The rotor of a turbomolecular pump (600 a year) must move at least 100 L/s of nitrogen and deliver against 5 mbar, at 51,000 rpm, counter-clockwise seen from the inlet above, and up to 120 C. With heights from the lower bearing's underside, it runs in an 8 mm bearing at 0 to 7 mm and a 15 mm one at 78 to 85 mm, carries an 11 x 30 mm magnet inside a 17.6 mm motor bore from 33 to 63 mm, and below takes a balancing disc of 8 mm bore and an M5 nut. Grooves face it on a 59.4 mm post up to 85 mm and on both sides of a sleeve, 64.6 to 79.4 mm, up to 78 mm; fixed vane rows up to 4 mm high start every 8 mm from 47 to 79 mm, with 89.6 mm bores, and at 87, 98 and 109 mm, with 71.6 mm bores, inside 113.6 mm rings. The bearings' seats surround the shaft with an 11 mm bore from 7.7 to 10 mm and a 15 mm bore from 71 to 77.5 mm; the upper seat, 38 mm across, rises to 88 mm.

Blades, bell, skirt and shaft are one piece of 7075-T6, since joints between separate discs could shift and upset the balance. It is turned and milled on five axes, with both journals finished in one chucking.

Three upper rows have 21 mm blades at 35 degrees for speed; six lower rows have 12 mm blades at 25 degrees for compression. The bell's 80 mm bore and the skirt, 64 mm outside and 60 mm inside, run 0.3 mm from the grooved faces.

At mid-wall the 4 mm bell carries 2,810 kg/m3 x (224 m/s)2 = 141 MPa from its own mass. With the blades outside it I expect about 210 MPa at the inner face, three fifths of the 340 MPa or so at which 7075-T6 yields after long service at 120 C. It also creeps at that heat, so a rotor must run hot at full speed for 1,000 hours and its bell be measured before the series starts. Fillets of 3.5 mm ease the corners under the roofs.

The shaft is 14.5 mm across at the motor, so 1.75 mm of wall contains the magnet. Eight M3 holes in the hub's floor take balancing screws.

The part in FreeCAD (millimetres):

```python
"""Rotor, inlet end up; z = 0 lies 31 mm below the lower bearing's underside."""

import FreeCAD as App
import Part
from FreeCAD import Vector
from math import copysign, cos, radians, sin, tan

EDGE = 0.4
POST_TOP = 116
METRIC = {3: (0.5, 3.4, 5.5, 2.5), 4: (0.7, 4.5, 7, 3), 5: (0.8, 5.5, 8.5, 4), 6: (1, 6.6, 10, 5)}
TIP_R = 56
BLADES = 30
BLADE_T = 1
BLADE_GAP = 0.8
FIRST_STATOR = 78
SHORT = dict(root=44, pitch=8, rows=5, height=3.4, angle=25)
LONG = dict(root=35, pitch=11, rows=3, height=5.4, angle=35)
BELL_R, BELL_END, BELL_ROOF = 40, 70, 112
SKIRT_OUT, SKIRT_IN, SKIRT_END, SKIRT_ROOF = 32, 30, 63, 120
ROOF_FILLET = 3.5  # keeps the roofs' corners at the bell's stress
LOWER = (4, 6, 11)
UPPER = (7.5, 9.6, 14)
BEARING_W = 7
LOWER_Z = 31
SHAFT_END, SHAFT_R, SHAFT_NECK_R, SHAFT_NECK_TOP, SHAFT_THREAD, JOURNAL_FIT = 17, 7.25, 5.25, 43, 5, 0.002  # journals k5
SHOULDER_R = 8.6
HUB_RECESS_R, HUB_FLOOR = 27, 132
SHAFT_NUT_Z = 23
TRIMS = 8
TRIM_THREAD = 3
TRIM_DEPTH = 5
HUB_TRIM_R = 19
CORE_Z = 64
CORE_L = 30
MAGNET_R = 5.5
MAGNET_WAY_R = 5.6
UPPER_Z, LOWER_TOP = POST_TOP - BEARING_W, LOWER_Z + BEARING_W
STUD_TOP = SHAFT_NUT_Z + 1
MAGNET_TOP = CORE_Z + CORE_L
SHORT_STATORS = [FIRST_STATOR + i * SHORT["pitch"] for i in range(SHORT["rows"])]
LONG_STATORS = [SHORT_STATORS[-1] + SHORT["pitch"] + i * LONG["pitch"] for i in range(LONG["rows"])]
SHORT_ROWS = [z - BLADE_GAP for z in SHORT_STATORS + LONG_STATORS[:1]]  # upper faces of the rotor's rows
LONG_ROWS = [z + LONG["pitch"] - BLADE_GAP for z in LONG_STATORS]
ROTOR_TOP = LONG_ROWS[-1]


def circle_of(radius, count=4, start=0):
    angles = [radians(start + 360 * i / count) for i in range(count)]
    return [(radius * cos(a), radius * sin(a)) for a in angles]


HUB_TRIMS = circle_of(HUB_TRIM_R, TRIMS)


def stub(d, tip, shoulder):
    """Profile of a chamfered, threaded end."""
    return [(0.4 * d, tip), (d / 2, tip + copysign(0.1 * d, shoulder - tip)), (d / 2, shoulder)]


SHAFT_STUD = stub(SHAFT_THREAD, SHAFT_END, STUD_TOP)
SHAFT = [(LOWER[0] - EDGE, STUD_TOP), (LOWER[0] + JOURNAL_FIT, STUD_TOP + 1), (LOWER[0] + JOURNAL_FIT, LOWER_TOP), (SHAFT_NECK_R, LOWER_TOP),
         (SHAFT_NECK_R, SHAFT_NECK_TOP), (SHAFT_R, SHAFT_NECK_TOP + 3), (SHAFT_R, UPPER_Z),
         (UPPER[0] + JOURNAL_FIT, UPPER_Z + 1), (UPPER[0] + JOURNAL_FIT, POST_TOP), (SHOULDER_R, POST_TOP)]
HUB_RECESS = [(HUB_RECESS_R, ROTOR_TOP), (HUB_RECESS_R, HUB_FLOOR + 3), (HUB_RECESS_R - 3, HUB_FLOOR)]


def relief(d, pitch, shoulder, toward=-1):
    return d / 2 - 0.7 * pitch, d / 2, *sorted((shoulder, shoulder + toward * 1.6 * pitch))


SHAFT_RELIEF = relief(SHAFT_THREAD, METRIC[SHAFT_THREAD][0], STUD_TOP)


def turned(profile):
    points = [Vector(r, 0, z) for r, z in profile]
    face = Part.Face(Part.makePolygon(points + points[:1]))
    return face.revolve(Vector(0, 0, 0), Vector(0, 0, 1), 360)


def ring(inner, outer, z0, z1):
    return turned([(inner, z0), (outer, z0), (outer, z1), (inner, z1)])


def drilled(d, depth, point=140):
    """A blind hole down from z = 0, with the drill's point."""
    return turned([(0, 0), (d / 2, 0), (d / 2, -depth), (0, -depth - d / 2 * tan(radians(90 - point / 2)))])


def tapped(d, depth):
    pitch = METRIC[d][0]
    thread = turned([(0, 0), (d / 2 + 0.2, 0), (d / 2, -0.2), (d / 2, -depth), (0, -depth)])
    return drilled(d - pitch, depth + 2 * pitch).fuse(thread).removeSplitter()


def blade(stage):
    """One rotor blade below z = 0; its upper edge leads."""
    run, width = stage["height"] / tan(radians(stage["angle"])) / 2, BLADE_T / sin(radians(stage["angle"])) / 2
    profile = [(-run - width, -stage["height"]), (width - run, -stage["height"]), (run + width, 0), (run - width, 0)]
    points = [Vector(stage["root"] - 1, y, z) for y, z in profile]
    bar = Part.Face(Part.makePolygon(points + points[:1])).extrude(Vector(TIP_R, 0, 0))
    # the cylinder's seam is turned away from the blade
    tip = Part.makeCylinder(TIP_R, TIP_R, Vector(0, 0, -TIP_R / 2)).rotated(Vector(0, 0, 0), Vector(0, 0, 1), 180)
    return bar.common(tip)


rotor = turned([(0, SHAFT_END)] + SHAFT_STUD + SHAFT + [(SHOULDER_R, SKIRT_ROOF)]
               + [(SKIRT_IN, SKIRT_ROOF), (SKIRT_IN, SKIRT_END), (SKIRT_OUT, SKIRT_END), (SKIRT_OUT, BELL_ROOF)]
               + [(BELL_R, BELL_ROOF), (BELL_R, BELL_END), (SHORT["root"], BELL_END), (SHORT["root"], SHORT_ROWS[-1])]
               + [(LONG["root"], SHORT_ROWS[-1]), (LONG["root"], ROTOR_TOP)] + HUB_RECESS + [(0, HUB_FLOOR)])
for z in (SKIRT_ROOF, BELL_ROOF):
    corners = [e for e in rotor.Edges if isinstance(e.Curve, Part.Circle) and abs(e.Curve.Center.z - z) < 0.1]
    rotor = rotor.makeFillet(ROOF_FILLET, corners)

rotor = rotor.cut(ring(*SHAFT_RELIEF))
rotor = rotor.cut(Part.makeCylinder(MAGNET_R, HUB_FLOOR - CORE_Z, Vector(0, 0, CORE_Z)))
rotor = rotor.cut(drilled(2 * MAGNET_WAY_R, HUB_FLOOR - MAGNET_TOP - 1).translated(Vector(0, 0, HUB_FLOOR)))
trim = tapped(TRIM_THREAD, TRIM_DEPTH)
rotor = rotor.cut([trim.translated(Vector(x, y, HUB_FLOOR)) for x, y in HUB_TRIMS])

blades = []
for stage, rows in ((SHORT, SHORT_ROWS), (LONG, LONG_ROWS)):
    one = blade(stage)  # the cutter's radius at the roots is left out
    for i in range(BLADES):
        turned_blade = one.rotated(Vector(0, 0, 0), Vector(0, 0, 1), 360 * i / BLADES)
        blades += [turned_blade.translated(Vector(0, 0, z)) for z in rows]

result = rotor.multiFuse(blades).removeSplitter()
Part.show(result)
```
